Eight of these on each drum, 80,000 a year, anchor the rods that stretch both heads. The lug sits on a cylinder of 176.2 mm radius. From its middle, M4 screws come from inside the drum at ±25.4 mm along the axis, through 7.5 mm holes in a 7 mm wall. Two rods pull 400 N each in opposite directions, parallel to the axis and 12.8 mm outside the surface. Their tips reach in to ±18 mm, and to ±12 mm later. Each rod screws into a steel nut with a 7.2 mm barrel, 10.5 mm long, and a 9.5 x 7.2 x 2 mm foot at its inner end; the nut must not turn but should tilt by 2°. A 7 mm spring, 11 mm long as fitted, presses on each foot, and a 10 mm high felt lies under the springs. The hoops come within 43 mm of the middle.

The lug must hold two nuts against pull and turning, yet stay light. Zinc die casting gives thin 1.3 mm walls, down to 0.9 mm under the flutes, and the inner shapes at this volume, and it polishes and chromes well.

Each nut's foot lies in a 10 mm wide pocket and bears on a solid end block at 21 mm. With the foot flat on the block the contact is about 21 mm², so 400 N gives 19 MPa. But the pocket's 1.5° draft leans the block's face, so the foot first bears along its top edge, where the pressure is far higher and the zinc will dent a little. The block's 7.5 mm hole widens outward by 1.9° a side so that the nut can tilt.

A rib at 8 mm seats each spring. It hangs from the roof and stops 10 mm above the surface, which leaves room for the felt. A rod's tip still has 4 mm to it at full travel.

Two 7 mm bosses, tapped M4, enter the wall by 5.5 mm. They stop short of its inner face, so the screws clamp the wall. The outside is 65 mm long and 19 mm high, with a waist, flutes and a band as decoration.

The part in FreeCAD (millimetres):

```python
"""Lug."""

from math import cos, radians, sqrt, tan

import FreeCAD as App
import Part
from FreeCAD import Vector

DRUM_R, DEPTH = 176.2, 127
ROD_R = 189
ROD_H = ROD_R - DRUM_R
LUG_FOOT, LUG_PEAK, LUG_BEAD = (7, 9.4, 8.8, 31.5), (5, 6.4, 6, 30), (8.2, 10.6, 10, 32.5)
LUG_H, HUMP_Y, HUMP_R, CROWN_R, BEAD_H, BAND_D = 19, 20, 57, 35, 2.2, 2.4
FLUTES, FLUTE_PITCH, FLUTE_R, FLUTE_DEPTH, FLUTE_Y, FLUTE_ARC = 4, 2.6, 1.8, 0.45, 14, 72
LUG_WALL, POST_Y, POCKET_W, POCKET_L, POCKET_H, POST_H = 1.3, 21, 10, 9, 16.6, 7.4
BOSS_Y = 25.4
BOSS_D = 7
BOSS_L = 5.5
BOSS_TAP = 9.5
NUT_L = 10.5
NUT_HOLE = 7.5
NUT_SWIVEL = 1.9
NUT_FOOT = (9.5, 7.2, 2)
RIB_Y, RIB_T = 8, 1.6  # each nut has a spring on its own axis, seated on a rib; the rod runs on inside it
SPRING_L = POST_Y - NUT_FOOT[2] - RIB_Y
PACKING = (9, 2 * (RIB_Y + SPRING_L) - 0.4, 10)  # the springs are bedded in it


def both_sides(half):
    """Corners on the +x side, followed by their mirror images."""
    return half + [(-c[0], *c[1:]) for c in reversed(half)]


def both_ends(half):
    """A shape at the +y end, together with its mirror image."""
    return half.fuse(half.mirror(Vector(0, 0, 0), Vector(0, 1, 0)))


def make_wire(curves):
    return Part.Wire([curve.toShape() for curve in curves])


def arch(face, center):
    """Sweep an upright face 45 degrees each way about an axis along x."""
    axis = Vector(1, 0, 0)
    return face.rotated(center, axis, -45).revolve(center, axis, 90)


def round_top(half, height, radius):
    """Round the upper edges, except at the waist."""
    edges = [e for e in half.Edges if e.BoundBox.ZMin > height / 2 and e.CenterOfMass.y > 1]
    return half.makeFillet(radius, edges)


def rectangle(width, length, y, z, corner=0):
    x, near, far = width / 2, y - length / 2, y + length / 2
    if not corner:
        p = [Vector(*c, z) for c in both_sides([(x, near), (x, far)])]
        return Part.makePolygon(p + [p[0]])
    a = corner * (1 - sqrt(0.5))
    half = [
        (x - corner, near), (x - a, near + a), (x, near + corner),
        (x, far - corner), (x - a, far - a), (x - corner, far),
    ]
    p = [Vector(*c, z) for c in both_sides(half)]
    return make_wire([
        Part.Arc(p[0], p[1], p[2]),
        Part.LineSegment(p[2], p[3]),
        Part.Arc(p[3], p[4], p[5]),
        Part.LineSegment(p[5], p[6]),
        Part.Arc(p[6], p[7], p[8]),
        Part.LineSegment(p[8], p[9]),
        Part.Arc(p[9], p[10], p[11]),
        Part.LineSegment(p[11], p[0]),
    ])


def drafted_block(width, length, y, z, height, taper, corner=0):
    """Block from z to z + height that narrows on the way, or widens if the taper is negative."""
    spread = -abs(height) * tan(radians(taper))
    start = rectangle(width, length, y, z, corner)
    end = rectangle(
        width + 2 * spread, length + 2 * spread, y, z + height, corner + spread if corner else 0
    )
    return Part.makeLoft([start, end], True, True)


def bow_tie(plan, corner, z, inset=0):
    """Half a lug in plan, from its waist to one end, as a wire at height z."""
    waist, hump, end, length = (size - inset for size in plan)
    flank = Part.Circle(Vector(waist, 0, z), Vector(hump, HUMP_Y, z), Vector(end, length, z))
    # the corner's arc touches the flank and the end
    y = length - corner
    x = flank.Center.x + sqrt((flank.Radius - corner) ** 2 - (y - flank.Center.y) ** 2)
    center = Vector(x, y, z)
    outward = Vector(x - flank.Center.x, y - flank.Center.y, 0).normalize()
    touch = center + outward * corner
    middle = center + (outward + Vector(0, 1, 0)).normalize() * corner
    half = [(waist, 0), (hump, HUMP_Y), (touch.x, touch.y), (middle.x, middle.y), (x, length)]
    p = [Vector(*c, z) for c in both_sides(half)]
    return make_wire([
        Part.Arc(p[0], p[1], p[2]),
        Part.Arc(p[2], p[3], p[4]),
        Part.LineSegment(p[4], p[5]),
        Part.Arc(p[5], p[6], p[7]),
        Part.Arc(p[7], p[8], p[9]),
        Part.LineSegment(p[9], p[0]),
    ])


def lug_half(inset=0):
    """Leaning flanks under a crowned hump."""
    flanks = Part.makeLoft(
        [bow_tie(LUG_FOOT, 2.5, -1, inset), bow_tie(LUG_PEAK, 2.5, LUG_H + 1, inset)], True, True
    )
    side = 2 * LUG_FOOT[1]
    shoulder = LUG_H - CROWN_R + sqrt((CROWN_R - inset) ** 2 - side**2)
    p = [Vector(x, HUMP_Y, z) for x, z in both_sides([(side, -LUG_H - 1), (side, shoulder)])]
    profile = make_wire([
        Part.LineSegment(p[3], p[0]),
        Part.LineSegment(p[0], p[1]),
        Part.Arc(p[1], Vector(0, HUMP_Y, LUG_H - inset), p[2]),
        Part.LineSegment(p[2], p[3]),
    ])
    crown = arch(Part.Face(profile), Vector(0, HUMP_Y, LUG_H - HUMP_R))
    return round_top(flanks.common(crown), LUG_H, 0.9 - inset / 3)


def lug_room():
    """The hollow with the springs' ribs, the pockets that keep the nuts from turning, and coring beside the posts."""
    corners = both_sides([(LUG_BEAD[3], -2), (LUG_BEAD[3], POST_H), (POST_Y - POCKET_L + 3, POST_H), (POST_Y - POCKET_L + 3, POCKET_H)])
    p = [Vector(-2 * POCKET_W, y, z) for y, z in corners]
    section = Part.Face(Part.makePolygon(p + [p[0]])).extrude(Vector(4 * POCKET_W, 0, 0))
    post = drafted_block(BOSS_D + 1.5, 2 * POCKET_L - 0.1, POST_Y + POCKET_L, -1, POST_H + 2, -1.5)
    pocket = drafted_block(
        POCKET_W, POCKET_L, POST_Y - POCKET_L / 2, POCKET_H, -POCKET_H - 1, -1.5, corner=0.4
    )
    rib = drafted_block(
        2 * POCKET_W, RIB_T, RIB_Y - RIB_T / 2, POCKET_H, PACKING[2] - POCKET_H, 1.5
    )
    room = lug_half(LUG_WALL).common(section).cut(post).fuse(pocket).cut(rib)
    return both_ends(room)


def nut_core(length):
    """The hole for a nut widens outward, so that the nut can swivel."""
    return Part.makeCone(
        NUT_HOLE / 2,
        NUT_HOLE / 2 + length * tan(radians(NUT_SWIVEL)),
        length + 0.5,
        Vector(0, POST_Y - 0.5, ROD_H),
        Vector(0, 1, 0),
    )


def lug_outside():
    waist_h = LUG_H - HUMP_R + sqrt(HUMP_R**2 - HUMP_Y**2)
    flute_h = LUG_H - (HUMP_Y - FLUTE_Y) ** 2 / (2 * HUMP_R) - FLUTE_DEPTH + FLUTE_R
    lug = lug_half()
    for x in (FLUTE_PITCH * (i - (FLUTES - 1) / 2) for i in range(FLUTES)):  # flutes that leave the ribs
        center = Vector(x, FLUTE_Y, flute_h - x**2 / (2 * CROWN_R))
        circle = make_wire([Part.Circle(center, Vector(0, 1, 0), FLUTE_R)])
        lug = lug.cut(arch(Part.Face(circle), Vector(0, FLUTE_Y + 7.6, flute_h - FLUTE_ARC)))
    bead = Part.makeLoft(
        [bow_tie(LUG_BEAD, 3.5, -1), bow_tie(LUG_BEAD, 3.5, BEAD_H, 0.08)], True, True
    )
    lug = both_ends(lug.fuse(round_top(bead, BEAD_H, 1.2)))

    # raised band over the waist
    foot, peak = Vector(LUG_FOOT[0] - 0.4, 0, -1), Vector(LUG_PEAK[0], 0, waist_h - 0.4)
    up, across = (peak - foot).normalize(), Vector(-1, 0, 0)
    turn = up.getAngle(across)
    bend_r = 2
    setback = bend_r * tan(turn / 2)
    middle = peak + (across - up).normalize() * (bend_r / cos(turn / 2) - bend_r)
    half = [foot, peak - up * setback, middle, peak + across * setback]
    p = [Vector(*c) for c in both_sides([(v.x, v.y, v.z) for v in half])]
    path = make_wire([
        Part.LineSegment(p[0], p[1]),
        Part.Arc(p[1], p[2], p[3]),
        Part.LineSegment(p[3], p[4]),
        Part.Arc(p[4], p[5], p[6]),
        Part.LineSegment(p[6], p[7]),
    ])
    profile = make_wire([Part.Circle(foot, foot - peak, BAND_D / 2)])
    band = path.makePipeShell([profile], True, False)
    return lug.fuse(band)


# seat on the drum's outer surface
wrap = Part.makeCylinder(DRUM_R, DEPTH, Vector(0, -DEPTH / 2, -DRUM_R), Vector(0, 1, 0))

boss = Part.makeCone(BOSS_D / 2 - 0.1, BOSS_D / 2, BOSS_L + 0.5, Vector(0, BOSS_Y, -BOSS_L))
tap = Part.makeCylinder(2, BOSS_TAP, Vector(0, BOSS_Y, -BOSS_L))  # M4
core = nut_core(NUT_L + 1)

result = (
    lug_outside()
    .cut(lug_room())
    .cut(wrap)
    .fuse(both_ends(boss))
    .cut(both_ends(tap))
    .cut(both_ends(core))
    .removeSplitter()
)
Part.show(result)
```
